Two parallel plates, each 2.5 mm thick, form a handset's back and face, and this part ties them together at a corner. Measured from the table, the back lies at z = 4 to 6.5 mm and the face at z = 28.5 to 31. Both have a slot in the edge here, 2.4 mm wide and 4.5 mm deep, one straight above the other. A pupil slides the part in from outside, without tools, and it must stay put when the handset is lifted by its face. A palm on the face can put 15 N down through one corner. The handset should stand on the table on parts like this. Four per handset: 80,000 a year.

Each plate's slot ends 4.5 mm in, so the clip's own jaws begin there and run 3.8 mm further, and the two sheets lock as cross-laps. I cut it from 2.5 mm MDF by laser. The plates' slots then grip its thickness by 0.1 mm, and its 2.4 mm jaws grip the plates by the same amount. The jaws' lips are rounded at 0.4 mm to start the push.

Between the plates the clip is solid, so 15 N from the face bears on 3.4 × 2.5 mm, only 1.8 MPa. The lips above and below are 4 mm deep. The lower one reaches the table and makes the foot. The outer edge stands 1 mm proud of the plates and bellies out by another 1.2 mm, with 1.5 mm radii at its ends for the hand.

The model, in CadQuery:

```python
"""Corner clip, drawn lying flat: y is the brief's height z from the table, x points outward from the plates' edge."""

import cadquery as cq

SHEET = 2.5                     # MDF, every wooden piece; set to each batch's measured thickness
GRIP = 0.1                      # open slots grip across the sheet's thickness, where MDF gives
MOUTH = 0.4
CLIP_OVER, PLATE_GAP = 4, 22
BACK_Z = CLIP_OVER
BACK_TOP = BACK_Z + SHEET
FACE_Z = BACK_TOP + PLATE_GAP
FACE_TOP = FACE_Z + SHEET
CLIP_TOP = FACE_TOP + CLIP_OVER
NOTCH, CLIP_IN, CLIP_OUT = 4.5, 8.3, 1      # from the plates' edge
CORNER_BULGE = 1.2


def jaw(z):
    """A slot that grips a plate lying at height z."""
    return (
        cq.Workplane("XY", origin=(-CLIP_IN, z + GRIP / 2, 0))
        .box(CLIP_IN - NOTCH, SHEET - GRIP, SHEET, centered=False)
    )


belly = (
    cq.Workplane("XY")
    .moveTo(CLIP_OUT, BACK_Z)
    .threePointArc((CLIP_OUT + CORNER_BULGE, CLIP_TOP / 2), (CLIP_OUT, FACE_TOP))
    .close()
    .extrude(SHEET)
)

mouths = cq.selectors.BoxSelector((-CLIP_IN - 1, BACK_Z, -1), (-CLIP_IN + 1, FACE_TOP, SHEET + 1))

result = (
    cq.Workplane("XY", origin=(-CLIP_IN, 0, 0))
    .box(CLIP_IN + CLIP_OUT, CLIP_TOP, SHEET, centered=False)
    .edges("|Z").fillet(1.5)
    .cut(jaw(BACK_Z))
    .cut(jaw(FACE_Z))
    .edges("|Z").edges(mouths).fillet(MOUTH)
    .union(belly)
)
```
